This end plate holds an adapter card in a full-height PCIe slot; we need 100,000 a year. Measure x inward from the board's end, y up from its finger edge, z from its underside, in mm. The chassis wall lies at x -1.9. The plate is 18.42 wide from z -1, with a 10.2 tongue down to y -15.16 and an outward flange at y 104.86. The flange has a 4.42 slot, 5.08 out, at z -1. Two M3 screws come down through the board at x 7.2, y 9.8 and 63.7, with 2.67 free beneath. Port shells, 14.5 by 9.45, pass at y 28.2 and 46.2, z 7.24, with 0.45 all round for springs. A 5.1 wide latch under each must stop 0.95 below the shell. Lamp noses of 1.4 pass at y 17.2 and 57.2, z 6.97, 9.77 and 12.57. Each port is pulled at 90 N.

At this volume a progressive die suits, so everything comes from one 0.86 mm sheet of DC01 steel, bent to a 0.5 mm inside radius and nickel plated.

Two ears, 7.6 mm wide, turn in under the board. A nut under an ear would hang 3.26 mm down, past the 2.67 allowed, so each ear has a drawn and tapped collar 1 mm high, giving 1.86 mm of thread. With both ports pulled, one screw carries about 91 N. The ear beside its thread, 4.6 x 0.86 mm, sees 23 MPa of direct stress.

The port windows are 15.4 x 10.35 mm, which leaves the 0.45 mm for the springs. A dip of 0.5 mm in each lower edge lets the latch move and then stops it. Only 2.6 mm of metal stands between the windows, so the long edge is turned in by 2.8 mm to stiffen the face. Reliefs beside ears and rib keep the bends from tearing. The lamp holes are 2 mm, 0.3 mm clear of the noses all round.

The model, in CadQuery:

```python
"""Bracket."""

from math import radians, tan
import cadquery as cq

BOARD_T = 1.57
SCREW_X = 7.2
SCREW_YS = (9.8, 63.7)
SHEET, BEND_R = 0.86, 0.5
FACE_X, FLANGE_Y, EDGE_Z = -1.9, 104.86, -1
BRACKET_L, BRACKET_W = 120.02, 18.42
TOP_Z, MID_Z, TIP_Y = EDGE_Z + BRACKET_W, EDGE_Z + BRACKET_W / 2, FLANGE_Y - BRACKET_L
TONGUE_W, TONGUE_Y, TONGUE_R = 10.2, FLANGE_Y - 112.75, 1.5
ROUND_HOLE_D, ROUND_HOLE_Y = 4.75, FLANGE_Y - 107
FLANGE_L, FLANGE_W, FLANGE_R = 11.43, 19.05, 1.2
FLANGE_TOP = TOP_Z - 2.54
FLANGE_LOW = FLANGE_TOP - FLANGE_W
NECK_Y = 101.7
SLOT_W, SLOT_X, SLOT_Z = 4.42, FACE_X - 5.08, FLANGE_LOW + 3.17
NOTCH_W, NOTCH_DEPTH, NOTCH_Z, NOTCH_R = 3.05, 4.4, FLANGE_TOP - 9.9, 0.8
RIB_YS, RIB_DEPTH, RIB_R = (7.6, 99.2), 2.8, 1
RELIEF_W, CORNER_R = 1.4, 0.5
EAR_W, EAR_END = 7.6, SCREW_X + 3.8
THREAD_D, COLLAR_H = 3, 1  # tapped collars under the board
PORT_YS = (46.2, 28.2)
TILT = 1
MOUTH_W, MOUTH_H, CAGE_L = 14, 8.95, 48.8
CAGE_T, STANDOFF = 0.25, 0.25
CAGE_W = MOUTH_W + 2 * CAGE_T
CAGE_H = MOUTH_H + 2 * CAGE_T
CAGE_MID = STANDOFF + CAGE_H / 2
REAR_X = CAGE_L - CAGE_T / 2
SOCKET_X, SLOPE = REAR_X - 6.2, tan(radians(TILT))
LATCH_W = 5.1
CREST_X = 2.9
WINDOW_GAP = 0.45
WINDOW_W, WINDOW_H = CAGE_W + 2 * WINDOW_GAP, CAGE_H + 2 * WINDOW_GAP
WINDOW_Z = BOARD_T + CAGE_MID + (SOCKET_X - CREST_X) * SLOPE
WINDOW_DIP, DIP_FLANK = 0.5, 0.4  # room under the latch tab, and its stop
LAMP_YS = (PORT_YS[0] + 11, PORT_YS[1] - 11)
LAMP_ZS, LAMP_HOLE = (5.4, 8.2, 11), 2


def rounded(corners):
    """A face from corners (x, y) or (x, y, radius)."""
    points = [c[:2] for c in corners]
    face = cq.Sketch().polygon(points + points[:1])
    for c in corners:
        if len(c) > 2:
            face.reset().vertices(cq.NearestToPointSelector((c[0], c[1], 0))).fillet(c[2])
    return face.reset()


def bent(points, thickness, radius):
    """The section of a strip along its middle line, bent to an inside radius."""
    start, corner, end = [cq.Vector(*p) for p in points]
    u = (start - corner).normalized() * (thickness / 2)
    v = (end - corner).normalized() * (thickness / 2)
    outer, inner = corner - u - v, corner + u + v
    return rounded([
        (start - v).toTuple()[:2],
        (outer.x, outer.y, radius + thickness),
        (end - u).toTuple()[:2],
        (end + u).toTuple()[:2],
        (inner.x, inner.y, radius),
        (start + v).toTuple()[:2],
    ])


def bracket_edges():
    """The face's lower and upper edge as (y, z, radius), from tongue to flange, with the roots of ears and rib."""
    root, r = SHEET + BEND_R, CORNER_R
    taper_y = TONGUE_Y + (BRACKET_W - TONGUE_W) / 2
    lower = [(TIP_Y, MID_Z - TONGUE_W / 2, TONGUE_R), (TONGUE_Y, MID_Z - TONGUE_W / 2), (taper_y, EDGE_Z, r)]
    for y in SCREW_YS:
        a, b, deep = y - EAR_W / 2, y + EAR_W / 2, BEND_R + 0.6
        lower += [(a - RELIEF_W, EDGE_Z, r), (a - RELIEF_W, deep, r), (a, deep, r), (a, BEND_R),
                  (b, BEND_R), (b, deep, r), (b + RELIEF_W, deep, r), (b + RELIEF_W, EDGE_Z, r)]
    lower += [(NECK_Y - (EDGE_Z - FLANGE_LOW), EDGE_Z, r), (NECK_Y, FLANGE_LOW, r)]
    a, b, deep = *RIB_YS, TOP_Z - root - 0.6
    upper = [(TIP_Y, MID_Z + TONGUE_W / 2, TONGUE_R), (TONGUE_Y, MID_Z + TONGUE_W / 2), (taper_y, TOP_Z, r),
             (a - RELIEF_W, TOP_Z, r), (a - RELIEF_W, deep, r), (a, deep, r), (a, TOP_Z - root),
             (b, TOP_Z - root), (b, deep + 0.2), (b + deep + 0.2 - FLANGE_TOP, FLANGE_TOP, r)]
    return lower, upper


def window_outline():
    """A port's window about the cage's middle, as (y, z, radius)."""
    w, h, dip, r = WINDOW_W / 2, WINDOW_H / 2, LATCH_W / 2 + 0.3, 0.4
    return [(w, -h, r), (w, h, r), (-w, h, r), (-w, -h, r), (-dip - DIP_FLANK, -h),
            (-dip, -h - WINDOW_DIP), (dip, -h - WINDOW_DIP), (dip + DIP_FLANK, -h)]


mid_x, end_x, root = FACE_X + SHEET / 2, FACE_X - FLANGE_L, SHEET + BEND_R
lower, upper = bracket_edges()

# tongue, face and flange
section = bent([(mid_x, TIP_Y), (mid_x, FLANGE_Y + SHEET / 2), (end_x, FLANGE_Y + SHEET / 2)], SHEET, BEND_R)
outline = rounded(lower + [(FLANGE_Y + 1, FLANGE_LOW), (FLANGE_Y + 1, FLANGE_TOP)] + upper[::-1])
bracket = (
    cq.Workplane("XY", origin=(0, 0, FLANGE_LOW))
    .placeSketch(section)
    .extrude(TOP_Z - FLANGE_LOW)
    .intersect(cq.Workplane("YZ").placeSketch(outline).extrude(2 * end_x))
)

# port windows, lamp holes and round hole
for y in PORT_YS:
    bracket = bracket.cut(
        cq.Workplane("YZ", origin=(0, y, WINDOW_Z)).placeSketch(rounded(window_outline())).extrude(2 * end_x)
    )
lamp_holes = (
    cq.Workplane("YZ")
    .pushPoints([(y, BOARD_T + z) for y in LAMP_YS for z in LAMP_ZS])
    .circle(LAMP_HOLE / 2)
    .extrude(2 * end_x)
)
round_hole = cq.Workplane("YZ").center(ROUND_HOLE_Y, MID_Z).circle(ROUND_HOLE_D / 2).extrude(2 * end_x)
bracket = bracket.cut(lamp_holes).cut(round_hole)
bracket = bracket.edges("|Y").edges("<X").fillet(FLANGE_R)

# screw slot and locating notch
slot = (
    cq.Workplane("XZ", origin=(SLOT_X, FLANGE_Y, FLANGE_LOW))
    .slot2D(2 * (SLOT_Z - FLANGE_LOW) + SLOT_W, SLOT_W, 90)
    .extrude(-SHEET)
)
notch = (
    cq.Workplane("XZ", origin=(end_x, FLANGE_Y, NOTCH_Z))
    .rect(2 * NOTCH_DEPTH, NOTCH_W)
    .extrude(-SHEET)
    .edges("|Y")
    .fillet(NOTCH_R)
)
bracket = bracket.cut(slot).cut(notch)

# edge rib
rib = (
    cq.Workplane("XZ", origin=(0, RIB_YS[1], 0))
    .placeSketch(bent([(mid_x, TOP_Z - root - 0.2), (mid_x, TOP_Z - SHEET / 2),
                       (FACE_X + RIB_DEPTH, TOP_Z - SHEET / 2)], SHEET, BEND_R))
    .extrude(RIB_YS[1] - RIB_YS[0])
)
bracket = bracket.union(rib).edges("|Z").edges(">X").fillet(RIB_R)

# ears under the board
for y in SCREW_YS:
    ear = (
        cq.Workplane("XZ", origin=(0, y + EAR_W / 2, 0))
        .placeSketch(bent([(mid_x, BEND_R + 0.1), (mid_x, -SHEET / 2), (EAR_END, -SHEET / 2)], SHEET, BEND_R))
        .extrude(EAR_W)
    )
    bracket = bracket.union(ear)
bracket = bracket.edges("|Z").edges(">X").fillet(TONGUE_R)

# tapped collars
screws = [(SCREW_X, y) for y in SCREW_YS]
collar_plane = cq.Workplane("XY", origin=(0, 0, -SHEET - COLLAR_H))
collars = collar_plane.pushPoints(screws).circle((THREAD_D + SHEET) / 2).extrude(COLLAR_H)
threads = (
    cq.Workplane("XY", origin=(0, 0, -SHEET - COLLAR_H))
    .pushPoints(screws)
    .circle(THREAD_D / 2)
    .extrude(COLLAR_H + SHEET)
)
result = bracket.union(collars).cut(threads)
```
